Behind a plasma cleaner's front panel, this wall carries door and controls and closes the frame; 300 a year, in a cover 454.6 wide and 258.3 high above the base. With y right of centre and z up from the base, a 166 glass rim draws out at −38, 141.5, ringed by a collar's M3 screws 89 away on the diagonals; M14 hinge guides at −128, 69.5/213.5 carry the open door, 23 N at 130 and a 50 N tug at 259 in front; M4 joints lie at 45, 79.5/203.5, 93, 25.5/127.5/229.5, −175, 232.5, 137/199, 195.5, −106, 53.5, −190, 236.5 plus the cover's ±60/±180, 247.5, ±216.5, 100.5/205.5. Base screws rise at y ±55/±160, 10.5 behind the front face, between cover brackets that begin 206.3 from centre; M10 bushes sit at 45, 58.5 and 146, 111.5, the second with a 3 mm peg 9.5 away, at 45° up to the right, that keeps its switch from turning; a 22 × 29 snap-in rocker at 178.5, 41.5, an M12 lamp at 178.5, 68.5. The panel's 3.2 rivets lie at 0/±220.5, 8.5/247.8.

The door sets the hardest demand. Hanging open with the gas line tugged, it tilts the hinge guides with 23 × 130 + 50 × 259 = 15,900 N mm; the sag is to be tested. Steel is three times as stiff as aluminium of the same gauge, so the wall is 1.5 mm DC01, laser cut, folded once and powder coated with its earthing faces masked.

The bottom edge folds back 18 and holds four press-in nuts for the base screws. This sill is 410 wide and so ends 1.3 short of the brackets on either side.

The chamber's opening is 170, 2 clear of the glass all round. Hinge holes of 14.5 leave the M14 guides 0.25 each way, so they can be lined up before they are tightened. Holes of 5 give the cover's M4 screws 0.5 each way. Partition, tie bar and transformer hang on pressed-in studs, which leave the front flat for the panel.

The model, in FreeCAD:

```python
"""Front wall. x runs forward, y right and z up; the base, from which the brief counts its heights, is at z = 19.5."""

import FreeCAD as App
import Part
from FreeCAD import Vector
from math import cos, radians, sin

X, Y, Z = Vector(1, 0, 0), Vector(0, 1, 0), Vector(0, 0, 1)
CLEAR = {3: 3.4, 4: 4.5}
CLINCH = {3: (4.2, 6.3, 1.5), 4: (5.4, 7.9, 2)}  # hole, body, height
STUD_D = 4
CUT_PLAY = 0.2  # round a unit that stands in a laser-cut opening
HEIGHT = 279
FOOT_H = 18
COVER_T = 1.2
PANEL_X = 101
SHEET_T = 1.5
FLOOR_Z = FOOT_H + SHEET_T
FRAME_W, FRAME_TOP = 454, HEIGHT - COVER_T - 0.5
WALL_X = PANEL_X - SHEET_T  # outer face of the front wall
WALL_IN = WALL_X - SHEET_T
FLANGE = 18
SILL_W = 410
SILL_SCREWS = [(89, y) for y in (-160, -55, 55, 160)]
PARTITION_Y = 82  # its face toward the coil
BAY_Y = PARTITION_Y + SHEET_T
PARTITION_STUDS = [(BAY_Y + 9.5, z) for z in (45, 147, 249)]
TIE_BAR = (-175, 252)
LAP_HOLE = 5
LAP_Y, LAP_Z, LAP_ROW, LAP_COLUMN = 216.5, 267, (-180, -60, 60, 180), (120, 225)
LAP_SCREWS = [(y, LAP_Z) for y in LAP_ROW] + [(s * LAP_Y, z) for s in (-1, 1) for z in LAP_COLUMN]
RIVETS = [(y, z) for y in (-220.5, 0, 220.5) for z in (FOOT_H + 10, FRAME_TOP - 10)]
RIVET_D = 3.2
SWITCH_Y, ROCKER_Z, LAMP_Z = 178.5, 61, 88
ROCKER_HOLE = (22, 29)
LAMP_THREAD = 12
SELECTOR = (146, 131)
LEVELS, LEVEL_STEP = 4, 30  # off, low, medium, high
LEVEL_SWING = (LEVELS - 1) * LEVEL_STEP
BUSH_HOLE = 10.2
PEG_R = 9.5
PEG_D = 3
AXIS_Y, AXIS_Z = -38, 161  # the chamber's axis
DOOR = 190
DOOR_HEEL_R = 5
HINGE_U = DOOR_HEEL_R - DOOR / 2
HINGE_V = (-72, 72)
HINGES = [(HINGE_U, v) for v in HINGE_V]
GUIDE_HOLE = 14.5
DOOR_STUD = (-152, 95)
CATCHES = [(83, v) for v in (62, -62)]
DOOR_INTERLOCK = (83, -83)
RIM_D = 166
OPENING_D = RIM_D + 4
COLLAR_SCREW_R = 89
PANEL_STUD = (-68, -88)
HEATER = (168, 215)
HEATER_HOLES = 62


def polar(r, angle):
    return r * cos(radians(angle)), r * sin(radians(angle))


def on_axis(x, u=0, v=0):
    """The point at x that lies u to the right of the chamber's axis and v above it."""
    return Vector(x, AXIS_Y + u, AXIS_Z + v)


def at_x(x, spots):
    return [Vector(x, y, z) for y, z in spots]


def at_z(z, spots):
    return [Vector(x, y, z) for x, y in spots]


def drill(points, way, d, depth):
    return [Part.makeCylinder(d / 2, depth, p, way) for p in points]


def folded(y):
    """The section of the folded sheet at y, inner radius SHEET_T."""
    centre = Vector(WALL_X - 2 * SHEET_T, y, FLOOR_Z + 2 * SHEET_T)
    outer, inner = [], []
    for angle in (-90, -45, 0):
        u, v = polar(SHEET_T, angle)
        outer.append(centre + Vector(2 * u, 0, 2 * v))
        inner.append(centre + Vector(u, 0, v))
    upright = Part.makePolygon([outer[2], Vector(WALL_X, y, FRAME_TOP), Vector(WALL_IN, y, FRAME_TOP), inner[2]])
    sill = Part.makePolygon([
        inner[0],
        Vector(WALL_X - FLANGE, y, FLOOR_Z + SHEET_T),
        Vector(WALL_X - FLANGE, y, FLOOR_Z),
        outer[0],
    ])
    outer_bend = Part.Arc(*outer).toShape()
    inner_bend = Part.Arc(inner[2], inner[1], inner[0]).toShape()
    return Part.Face(Part.Wire([outer_bend, *upright.Edges, inner_bend, *sill.Edges]))


COLLAR_SCREWS = [polar(COLLAR_SCREW_R, 45 + 90 * k) for k in range(4)]
HEATER_STUDS = [(HEATER[0] + u * HEATER_HOLES / 2, HEATER[1]) for u in (-1, 1)]


def front_holes(x):
    """The holes that pass through both the front panel and the wall behind it."""
    return [
        *drill([on_axis(x)], X, OPENING_D, SHEET_T),
        *drill(at_x(x, RIVETS), X, RIVET_D + 0.1, SHEET_T),
        *drill(at_x(x, LAP_SCREWS), X, LAP_HOLE, SHEET_T),
        *drill([on_axis(x, *p) for p in COLLAR_SCREWS], X, CLEAR[3], SHEET_T),
        *drill([on_axis(x, *p) for p in HINGES], X, GUIDE_HOLE, SHEET_T),
        *drill([on_axis(x, *p) for p in CATCHES], X, CLEAR[4], SHEET_T),
        *drill([Vector(x, *SELECTOR), on_axis(x, *DOOR_INTERLOCK)], X, BUSH_HOLE, SHEET_T),
    ]


wall = folded(-FRAME_W / 2).extrude(Y * FRAME_W)
top_corners = [
    e for e in wall.Edges
    if e.CenterOfMass.z > FRAME_TOP - 0.01 and abs(e.CenterOfMass.y) > FRAME_W / 2 - 0.01
]
wall = wall.makeFillet(COVER_T, top_corners)
for y in (-FRAME_W / 2, SILL_W / 2):  # the sill ends short of the cover's brackets
    wall = wall.cut(Part.makeBox(FLANGE, (FRAME_W - SILL_W) / 2, 2 * SHEET_T + 0.5, Vector(WALL_X - FLANGE, y, FLOOR_Z)))

holes = front_holes(WALL_IN)
peg = Vector(WALL_IN, *SELECTOR) + Vector(0, *polar(PEG_R, LEVEL_SWING / 2))
holes += drill([peg], X, PEG_D + CUT_PLAY, SHEET_T)
holes += drill([on_axis(WALL_IN, *PANEL_STUD)], X, CLEAR[4], SHEET_T)
rocker_corner = Vector(WALL_IN, SWITCH_Y - ROCKER_HOLE[0] / 2, ROCKER_Z - ROCKER_HOLE[1] / 2)
holes.append(Part.makeBox(SHEET_T, *ROCKER_HOLE, rocker_corner))
holes += drill([Vector(WALL_IN, SWITCH_Y, LAMP_Z)], X, LAMP_THREAD + 2 * CUT_PLAY, SHEET_T)
studs = [*at_x(WALL_IN, [*PARTITION_STUDS, TIE_BAR, *HEATER_STUDS]), on_axis(WALL_IN, *DOOR_STUD)]
holes += drill(studs, X, STUD_D, SHEET_T)
holes += drill(at_z(FLOOR_Z, SILL_SCREWS), Z, CLINCH[4][0], SHEET_T)

result = wall.cut(holes).removeSplitter()
Part.show(result)
```
